- A small rover's wheel is a soft plastic disc, 171 mm across and 8 mm thick. This part backs it on the inner side so that it doesn't fold at the hub.
- Datum: the wheel's axis and the hub's flange face.
- Hub flange: 54 mm across, bears at 0.
- Wheel disc: bears at 3 mm from the flange face.
- Centring collar: 27.8 mm across.
- Four M2.5 screws on a 40 mm circle clamp all three.
- Loads, shared with the disc: 41 N steady on the wheel, 275 N in a drop, 70 N sideways at the rim.
- Sharp rock and water. A hard knock may bend it but must not crack it.
- Low mass matters. Four a year.

A flat plate does this job, so I cut it by laser from 3 mm acetal sheet. Acetal yields on a blow where acrylic would crack.

At 120 mm across it supports the disc well beyond the 54 mm flange. The bore is 28 mm for the collar, with four 2.9 mm holes on the 40 mm circle.

Seven windows save weight, about 13 g a plate: 7 × 25.5/360 × π × (52² − 27²) × 3 = 9,200 mm³, at 1.41 g/cm³. They start at 27 mm radius, exactly where the flange ends, so the spokes are backed right up to their roots. Each spoke is about 12 mm wide there and widens outward, and an 8 mm rim ties them together. The window corners have 1.5 mm radii, since a sharp corner would start a tear.

How the load divides between plate and disc depends on the soft disc, so the 70 N side knock needs a test.

The part in build123d (millimetres):

```python
"""Adapter."""

from math import cos, radians, sin
from build123d import *

M25_CLEAR = 2.9
BOLT_PCD = 40
WHEEL_BOLTS = 4
ADAPTER_D, ADAPTER_T = 120, 3
WINDOWS, WINDOW_IN, WINDOW_OUT, WINDOW_ANGLE, WINDOW_R = 7, 27, 52, 25.5, 1.5
BOSS_COLLAR_D = 28  # the bore, 0.2 wider than the collar that lies in it

with BuildSketch() as window:
    Circle(WINDOW_OUT)
    Circle(WINDOW_IN, mode=Mode.SUBTRACT)
    half = radians(WINDOW_ANGLE / 2)
    Polygon((0, 0), *[(ADAPTER_D * cos(half), s * ADAPTER_D * sin(half)) for s in (-1, 1)], align=None, mode=Mode.INTERSECT)
    fillet(window.vertices(), WINDOW_R)
with BuildPart() as adapter:
    with BuildSketch():
        Circle(ADAPTER_D / 2)
        Circle(BOSS_COLLAR_D / 2, mode=Mode.SUBTRACT)
        with PolarLocations(0, WINDOWS, 90):
            add(window.sketch, mode=Mode.SUBTRACT)
        with PolarLocations(BOLT_PCD / 2, WHEEL_BOLTS):
            Circle(M25_CLEAR / 2, mode=Mode.SUBTRACT)
    extrude(amount=ADAPTER_T)

result = adapter.part
```
